Two people slide a 37 kg battery into a drone's box from behind, partly by feel. A guide on the floor must lead it in and stop it at the right place.

- Datum: the middle of the box's floor under that battery; y points to the rear, where it enters.
- The battery slides on the floor. Its underside has a groove 13 mm wide and 9 mm deep, open at the front and shut toward the rear.
- The groove's end narrows over its last 20 mm to 8 mm, and ends at y = 390 when the battery is home.
- Two M8 thumb screws then hold the battery from below. They pass through 9 mm holes in the floor at y = 330 and y = -200, 40 mm off the middle, one on each side.
- The floor is 1 mm sheet on a rail. Both have holes for M5 screws from below at y = ±120 and ±350, and these screws need threads above the floor.
- Side load: 37 kg at 0.5 g, about 180 N.
- 80 a year.

One bar can lead the battery, stop it and be the nut for the floor's screws. A 1 mm floor can't hold a thread, so the M5 threads go through the bar's full 8 mm.

I laser-cut the outline from 8 mm 6061 plate, then drill the four holes 4.2 mm and tap them. Holes only half as wide as the plate is thick come off the laser too rough and tapered for a good thread. The outline is flat, so no milling is needed. Being 8 mm high in a 9 mm groove, it never lifts the battery off the floor.

It is 12 mm wide, which leaves 0.5 mm each side: free enough for a long slide, close enough to bring the battery's M8 threads over the 9 mm holes in the floor, where the screws have 0.5 mm all round too. The rear end, which the groove meets first, narrows to 7 mm over 20 mm, so the groove finds it from 3 mm off centre.

The bar is 780 mm long and ends at y = 390. The shut end of the groove runs up against that tip, and the battery is home. The 180 N from the side is spread along the bar and barely loads it.

CAD program (CadQuery, mm):

```python
"""Pack guide. Leads a pack in, stops it over its screws, and is the nut of the screws that hold the box on its rails.

Here x runs to the rear, along the brief's y, and z = 0 is the top of the floor."""

import cadquery as cq

GUIDE_W, GUIDE_H, GUIDE_L, GUIDE_TIP, GUIDE_BOLTS = 12, 8, 780, 7, (-350, -120, 120, 350)

half = [(GUIDE_L / 2, GUIDE_TIP / 2), (GUIDE_L / 2 - 20, GUIDE_W / 2), (-GUIDE_L / 2, GUIDE_W / 2)]

guide = (
    cq.Workplane("XY")
    .polyline(half + [(x, -y) for x, y in reversed(half)])
    .close()
    .extrude(GUIDE_H)
    .cut(cq.Workplane("XY").pushPoints([(x, 0) for x in GUIDE_BOLTS]).circle(5 / 2).extrude(GUIDE_H))
)

result = guide
```
